Design the door leaf of a tack-room locker, 1,000 a year. Datum: centre of its face, x right, y up, depth backward; mm.

- Opening: x ±269.5, y ±220. Hinges 6 thick fill the left gap.
- Right stop: a ledge 20 deep, from x 254.5 outward.
- Hinge rivets, 4 mm, in the left edge, 11 deep: y −158, −128, 138, 168. One more at y 0 holds an inner stiffener.
- Latch: barrel 19 across, 16 over upright flats, at x 216, y 0.

Air openings of at least 15 cm² must shed drips. Fully open, the face lies 24 degrees from the cabinet's front.

Loads: 60 N down at the free corner, and 60 N at the free edge against the open stop, which bears on the hinge edge 4.7 from the axis. There is no stay.

A shallow tray gives a 1 mm galvanised sheet its stiffness. It measures 527 x 435 mm, leaving 6 mm at the sides for the hinge and 2.5 mm above and below. Its edges are 20 mm deep, so the right one meets the stop with the face flush. The upright edges turn in by another 15 mm, which stiffens the hinge edge.

Air comes through eight louvres in the upper half, hoods 60 mm long and 6 mm high that open downward. Each slit is 5 mm by 53 mm on average: 21 cm² together. They start 21.5 mm from the hinge edge, where the open door leaves room for them.

Louvres and latch hole are punched on a turret, then six folds follow on the brake.

One load is not met. At the open stop, 60 N becomes 60 × 530 / 4.7 = 6.8 kN. I estimate that the edge sets at about 23 N, to be tested.

The part in FreeCAD (millimetres):

```python
"""Door. The face lies at z = 0, with y up. The upright edges are folded twice."""

import FreeCAD as App
import Part
from FreeCAD import Vector

T = 1  # panels
RELIEF = 0.5  # a notch reaches this far past a bend
NOTCH = 2 * T + RELIEF  # from a panel's outer face to the end of the flange beside it
PLAN, PLAY = 600, 3  # the locker below, and its play between the stacking corners
POCKET = (PLAN + PLAY) / 2
DIMPLE_H = 2
HALF = POCKET - DIMPLE_H
HEIGHT = 500
HANDS = LEFT, RIGHT = -1, 1
FLANGE = 30  # rim of the top, sill, posts and rear flanges
OPEN_X, OPEN_Z = HALF - FLANGE, HEIGHT / 2 - FLANGE  # half the doorway
GAP_X, GAP_Z = 6, 2.5
DOOR_W, DOOR_H = 2 * (OPEN_X - GAP_X), 2 * (OPEN_Z - GAP_Z)
DOOR_D, DOOR_LIP = 20, 15  # the second fold stiffens the hinge edge against the open stop
LOUVRE_L, LOUVRE_W, LOUVRE_H, LOUVRE_R = 60, 12, 6, T / 2
LOUVRE_X, LOUVRE_Z, LOUVRE_PITCH_X, LOUVRE_PITCH_Z = 82, 89, 130, 50  # the inner lower one, and the steps from it
LOUVRES = [(h * (LOUVRE_X + i * LOUVRE_PITCH_X), LOUVRE_Z + j * LOUVRE_PITCH_Z) for j in (0, 1) for h in HANDS for i in (0, 1)]
HINGE_SPAN = 296
HINGE_ZS = (-HINGE_SPAN / 2, HINGE_SPAN / 2)
LEAF_HOLE = 4.2
LEAF_HOLE_DEPTH = 11
LEAF_PITCH, LEAF_STAGGER = 30, 5  # the heads on one leaf pass those on the other
LEAF_HOLES = {side: [side * LEAF_STAGGER + i * LEAF_PITCH / 2 for i in (-1, 1)] for side in HANDS}
RIVET_ZS = [z + hole for z in HINGE_ZS for hole in LEAF_HOLES[RIGHT]] + [0]  # the last holds the stiffener
LATCH_X = 216
BARREL_D, BARREL_AF, BARREL_PLAY = 19, 16, 0.2
X, Y = Vector(1, 0, 0), Vector(0, 1, 0)


def block(width, height, depth, top=0):
    """A block that reaches down by depth from z = top."""
    return Part.makeBox(width, height, depth, Vector(-width / 2, -height / 2, top - depth))


def edges_along(shape, axis):
    """The straight edges of a block that run along an axis."""
    return [e for e in shape.Edges if abs(e.tangentAt(e.FirstParameter).dot(axis)) > 0.99]


def round_uprights(shape, radius):
    """Round all four edges along y."""
    return shape.makeFillet(radius, edges_along(shape, Y))


def round_levels(shape, radius):
    """Round the two upper edges along x."""
    middle = shape.BoundBox.Center.z
    return shape.makeFillet(radius, [e for e in edges_along(shape, X) if e.CenterOfMass.z > middle])


def flatted(play=0):
    """The latch's barrel, as deep as the panel."""
    flats = block(BARREL_AF + play, 2 * BARREL_D, T)
    return Part.makeCylinder((BARREL_D + play) / 2, T, Vector(0, 0, -T)).common(flats)


def prism(points, direction):
    """A closed outline, extruded."""
    return Part.Face(Part.makePolygon(points + points[:1])).extrude(direction)


def hood():
    """A louvre's hood, open toward -y."""
    # The louvre tool slopes the ends at 45 degrees and rounds only their ridges
    base, ridge = LOUVRE_L / 2, LOUVRE_L / 2 - LOUVRE_H
    front, back = -LOUVRE_W / 2, LOUVRE_W / 2
    slope = prism(
        [Vector(-base, front, 0), Vector(-base, back, 0), Vector(-base, front, LOUVRE_H)],
        Vector(LOUVRE_L, 0, 0),
    )
    body = prism(
        [Vector(-base, front, 0), Vector(base, front, 0), Vector(ridge, front, LOUVRE_H), Vector(-ridge, front, LOUVRE_H)],
        Vector(0, LOUVRE_W, 0),
    ).common(slope)
    ridges = [e for e in body.Edges if e.CenterOfMass.z > LOUVRE_H / 4 and e.CenterOfMass.y > front / 2]
    return body.makeFillet(LOUVRE_R, ridges)


# The upright edges, folded twice
upright = DOOR_H - 2 * NOTCH
sides = (
    round_uprights(block(DOOR_W, upright, DOOR_D), 2 * T)
    .cut(round_uprights(block(DOOR_W - 2 * T, upright, DOOR_D - 2 * T, -T), T))
    .cut(block(DOOR_W - 2 * DOOR_LIP, upright, DOOR_D - T, -T))
)

# The top and bottom edges, folded once
level = DOOR_W - 2 * NOTCH
ends = round_levels(block(level, DOOR_H, DOOR_D), 2 * T).cut(
    round_levels(block(level, DOOR_H - 2 * T, DOOR_D - T, -T), T)
)

louvre = hood()
hoods = Part.makeCompound([louvre.translated(Vector(x, y, 0)) for x, y in LOUVRES])

rivet_holes = Part.makeCompound(
    [Part.makeCylinder(LEAF_HOLE / 2, T, Vector(-DOOR_W / 2, y, -LEAF_HOLE_DEPTH), X) for y in RIVET_ZS]
)

door = (
    sides.fuse(ends)
    .removeSplitter()
    .fuse(hoods)
    .cut(hoods.translated(Vector(0, 0, -T)))
    .cut(flatted(BARREL_PLAY).translated(Vector(LATCH_X, 0, 0)))
    .cut(rivet_holes)
    .removeSplitter()
)

result = door
Part.show(result)
```
